Between a gearhead's output flange and the pinion of a rotary table sits this part. It must centre the pinion and pass on its torque. Heights are from the gearhead's flange face.

- Gearhead flange: 63 h7 outside; seven M6 threads, 9 deep, on a 50 mm circle, every 45 degrees from 45; at 0 degrees on the same circle a fixed 6 mm dowel stands 17.5 mm high.
- The gearhead's fixed casing begins 4 mm below that face.
- Pinion: flat face at +11 with a 20 mm bore; eight M6 screws come down through it on a 36 mm circle, from 22.5 degrees, and reach 8.5 mm below its face. It takes the dowel's upper end.
- Torque: 130 Nm at peak, reversing. Side force: 3.7 kN, 34 mm above the flange face.
- Room: 86 mm across. Greased and sealed in.
- 200 a year.

Two screw circles must share 11 mm of height. The seven gearhead screws are sunk 6.5 mm deep, so their heads lie below the pinion's face. The eight pinion threads run right through. Offset by 22.5 degrees, thread and counterbore leave 2.3 mm of steel between them.

Centring is by diameters only. A 3 mm lip, 68 mm outside, closes over the gearhead's 63 mm rim and stays 1 mm off the fixed casing. A nose of 19.98 mm, 4 high, enters the pinion.

The dowel would fight those pilots in a round hole, so it stands in a radial slot, 6.02 wide and 1 mm longer. It bears on the slot's flanks alone. If every screw slipped, it would carry 130 / 0.025 = 5.2 kN, which is 79 MPa on the slot's 11 mm height.

Plain C45 is enough for that. It is turned, so that lip and nose run true, then drilled and milled.

The part in FreeCAD (millimetres):

```python
"""Pinion adapter. Its seat on the gearhead's ISO 9409-1-50 flange is z = 0."""

import math
import FreeCAD as App
import Part
from FreeCAD import Vector

SLIP = 0.02  # off the shaft at a pilot
PRESS = 0.02  # the slot is so much wider than the dowel that slips into it
DOWEL_SLOT = 1  # beside a pilot, a dowel stands in a radial slot that is so much longer than wide
EDGE = 0.5  # lead-ins and broken edges
CHEEK_BORE = 20
PINION_PCD = 36
PINION_SCREWS = 8
ADAPTER_D, ADAPTER_T, ADAPTER_LIP, ADAPTER_NOSE, ADAPTER_BORE = 68, 11, 3, 4, 12
ISO_PCD, ISO_PILOT, ISO_DOWEL = 50, 63, (6, 24)  # ISO 9409-1-50-7-M6
ISO_ANGLES = [45 + 45 * k for k in range(7)]
ISO_DOWEL_ANGLE = 0
CLEAR = {5: 5.5, 6: 6.6, 8: 9}
M6_SINK = (11, 6.5)
SCREWS = {"Race screw": (6, 30), "Ring screw": (8, 35), "Hub screw": (6, 45), "Cover screw": (5, 40), "Plate screw": (6, 16),
          "Gearhead screw": (5, 16), "Flange screw": (6, 12), "Pinion screw": (6, 50), "Adapter screw": (6, 20), "Clamp screw": (6, 20)}


def polar(radius, angle, centre=(0, 0)):
    return (centre[0] + radius * math.cos(math.radians(angle)), centre[1] + radius * math.sin(math.radians(angle)))


def on_circle(pcd, angles, centre=(0, 0)):
    return [polar(pcd / 2, angle, centre) for angle in angles]


def evenly(count, first=0):
    return [first + 360 * k / count for k in range(count)]


PINION_HOLES = on_circle(PINION_PCD, evenly(PINION_SCREWS, 180 / PINION_SCREWS))
ISO_HOLES = on_circle(ISO_PCD, ISO_ANGLES)
ISO_SLOT_ENDS = [polar((ISO_PCD + side * DOWEL_SLOT) / 2, ISO_DOWEL_ANGLE) for side in (-1, 1)]


def from_above(points, z):
    return [Vector(x, y, z) for x, y in points]


def drill(shape, places, d, depth):
    """A hole into the face, at each of the places."""
    return shape.cut([Part.makeCylinder(d / 2, depth, place, Vector(0, 0, -1)) for place in places])


def half_section(corners):
    """The face through (diameter, height[, chamfer]) corners that is revolved about z."""
    points = [Vector(r, 0, z) for r, z in chamfered(corners)]
    return Part.Face(Part.makePolygon(points + points[:1]))


def chamfered(corners):
    """The (radius, height) points of an outline, its chamfers cut."""
    plain, points = [Vector(c[0] / 2, c[1], 0) for c in corners], []
    for k, corner in enumerate(corners):
        sides = (plain[k - 1], plain[(k + 1) % len(plain)])
        points += [plain[k] + (p - plain[k]).normalize() * corner[2] for p in sides] if len(corner) > 2 else [plain[k]]
    return [(p.x, p.y) for p in points]


def drive_dowel_slot():
    """The dowel bears on its flanks only, and leaves the centring to the pilots."""
    radius = (ISO_DOWEL[0] + PRESS) / 2
    inner, outer = from_above(ISO_SLOT_ENDS, 0)
    along, across = from_above([polar(radius, ISO_DOWEL_ANGLE), polar(radius, ISO_DOWEL_ANGLE + 90)], 0)
    outline = [Part.LineSegment(inner - across, outer - across),
               Part.Arc(outer - across, outer + along, outer + across),
               Part.LineSegment(outer + across, inner + across),
               Part.Arc(inner + across, inner - along, inner - across)]
    return Part.Face(Part.Wire([curve.toShape() for curve in outline]))


nose, slot = CHEEK_BORE - SLIP, drive_dowel_slot()
section = half_section([(ADAPTER_BORE, 0), (ISO_PILOT, 0), (ISO_PILOT, -ADAPTER_LIP, EDGE), (ADAPTER_D, -ADAPTER_LIP, EDGE), (ADAPTER_D, ADAPTER_T, EDGE),
                        (nose, ADAPTER_T), (nose, ADAPTER_T + ADAPTER_NOSE, EDGE), (ADAPTER_BORE, ADAPTER_T + ADAPTER_NOSE)])
adapter = section.revolve(Vector(0, 0, 0), Vector(0, 0, 1), 360)
iso_places = from_above(ISO_HOLES, ADAPTER_T)
adapter = drill(adapter, iso_places, CLEAR[6], ADAPTER_T)
adapter = drill(adapter, iso_places, *M6_SINK)
adapter = drill(adapter, from_above(PINION_HOLES, ADAPTER_T), SCREWS["Pinion screw"][0], ADAPTER_T)
adapter = adapter.cut(slot.extrude(Vector(0, 0, ADAPTER_T)))

result = adapter.removeSplitter()
Part.show(result)
```
